Datum: the end face of the hose fitting's hexagon, on the hose's axis, which hangs upright when stowed.

- The user holds this part and aims the powder of a 9 kg extinguisher with it.
- Fitting: M14 x 1.5 outside thread from 4 to 18 mm below the datum, 7 mm bore. Above the thread sits an O-ring 11 x 2 in an 11.4 mm groove, below a 14.4 mm land.
- A full charge should last at least 15 seconds, so the flow must be held back here.
- Up to 17 bar inside while it sprays; none when stowed.
- When stowed, the floor is 66 mm below the datum and the cylinder's foot 18 mm from the axis.
- Wet or gloved hands, -30 to +60 °C.
- 200,000 a year.

Acetal is stiff, takes a clean thread and doesn't rust, and at this volume a mould pays. Two core pins meet at the jet, so the passage needs no drilling; only the M14 x 1.5 thread is cut afterwards.

The jet is 7 mm across, 38 mm², no wider than the fitting's bore. Discharge time has to be tested; a smaller core would slow it. Below the jet the passage opens at once and widens to 14.4 mm at the mouth, which spreads the powder.

At the top a 15.8 mm mouth leads the O-ring into a 14.6 mm seat, 4 mm deep, with 20% squeeze. The tap runs 2.5 mm deeper than the fitting, so the hexagon's face closes first.

For wet hands the collar is 24 mm across with 40 ribs, 0.6 mm high. Below it the body tapers from 19.2 to 18 mm. At 50 mm long it hangs 16 mm clear of the floor.

The model, in CadQuery:

```python
"""Nozzle."""

from math import cos, radians, sin, tan
import cadquery as cq

PITCH = 1.5
LEAD_IN = 30
PORT_THREAD, RUN_OUT = 14, 2.5  # M14 x 1.5; the tap passes the fitting, and the hole the tap, by the run-out
PORT_MOUTH_D = 15.8
PORT_RECESS_D = 14.6
PORT_RECESS_L = 4
FITTING_L = 18
NOZZLE_L = 50
NOZZLE_D = 19.2
NOZZLE_TIP_D = 18
GRIP_D, GRIP_L, GRIP_RIBS, GRIP_RIB_H, GRIP_CONE_L = 24, 14, 40, 0.6, 6
JET_D, JET_L, MOUTH_D = 7, 3, 14.4  # the jet and the fitting's bore meter the powder
MOULD_DRAFT = 0.6


def along(start, length, angle):
    """The point at a length and angle from start."""
    return start[0] + length * cos(radians(angle)), start[1] + length * sin(radians(angle))


def slope(angle):
    return tan(radians(angle))


def outline(points):
    """A face through corners (u, v), or (u, v, radius) where they are round."""
    corners = [p[:2] for p in points]
    face = cq.Sketch().polygon([*corners, corners[0]])
    for u, v, radius in (p for p in points if len(p) == 3):
        face = face.reset().vertices(cq.selectors.NearestToPointSelector((u, v, 0))).fillet(radius)
    return face.reset()


def turned(points):
    """The solid that an outline of radii and heights makes about Z."""
    return cq.Workplane("XZ").placeSketch(outline(points)).revolve(360, (0, 0, 0), (0, 1, 0))


def ring_seat(mouth, recess):
    """The mouth of an O-ring's seat below z = 0, with its lead-in."""
    return [(0, 0), (mouth / 2, 0), (recess / 2, (recess - mouth) / 2 / slope(LEAD_IN))]


def nozzle_moulding():
    """The nozzle as moulded, before its port is cut."""
    root, core, lean = GRIP_D / 2 - GRIP_RIB_H, (PORT_THREAD - PITCH) / 2 - 0.05, slope(MOULD_DRAFT)
    floor = FITTING_L + 2 * RUN_OUT
    ribs = [along((0, 0), root + GRIP_RIB_H * (k % 4 < 2), 90 * k / GRIP_RIBS) for k in range(4 * GRIP_RIBS)]
    rim = cq.Workplane("XY").polyline(ribs).close().val()
    foot = rim.offset2D(-GRIP_L * lean, "intersection")[0].translate(cq.Vector(0, 0, -GRIP_L))
    grip = cq.Workplane(obj=cq.Solid.makeLoft([rim, foot]))
    body = turned([(0, -GRIP_L), (root - 0.4, -GRIP_L), (NOZZLE_D / 2, -GRIP_L - GRIP_CONE_L, 10), (NOZZLE_TIP_D / 2, -NOZZLE_L, 0.8), (0, -NOZZLE_L)])
    bore = turned([*ring_seat(PORT_MOUTH_D, PORT_RECESS_D), (PORT_RECESS_D / 2 - PORT_RECESS_L * lean, -PORT_RECESS_L),
                   (core + (floor - PORT_RECESS_L) * lean, -PORT_RECESS_L), (core, -floor, 0.8), (JET_D / 2, -floor - 1), (JET_D / 2, -floor - JET_L),
                   (core, -floor - JET_L - 1, 1), (MOUTH_D / 2, -NOZZLE_L), (0, -NOZZLE_L)])
    return grip.union(body).cut(bore)


port = cq.Workplane("XY").circle(PORT_THREAD / 2).extrude(-(FITTING_L + RUN_OUT))

result = nozzle_moulding().cut(port)
```
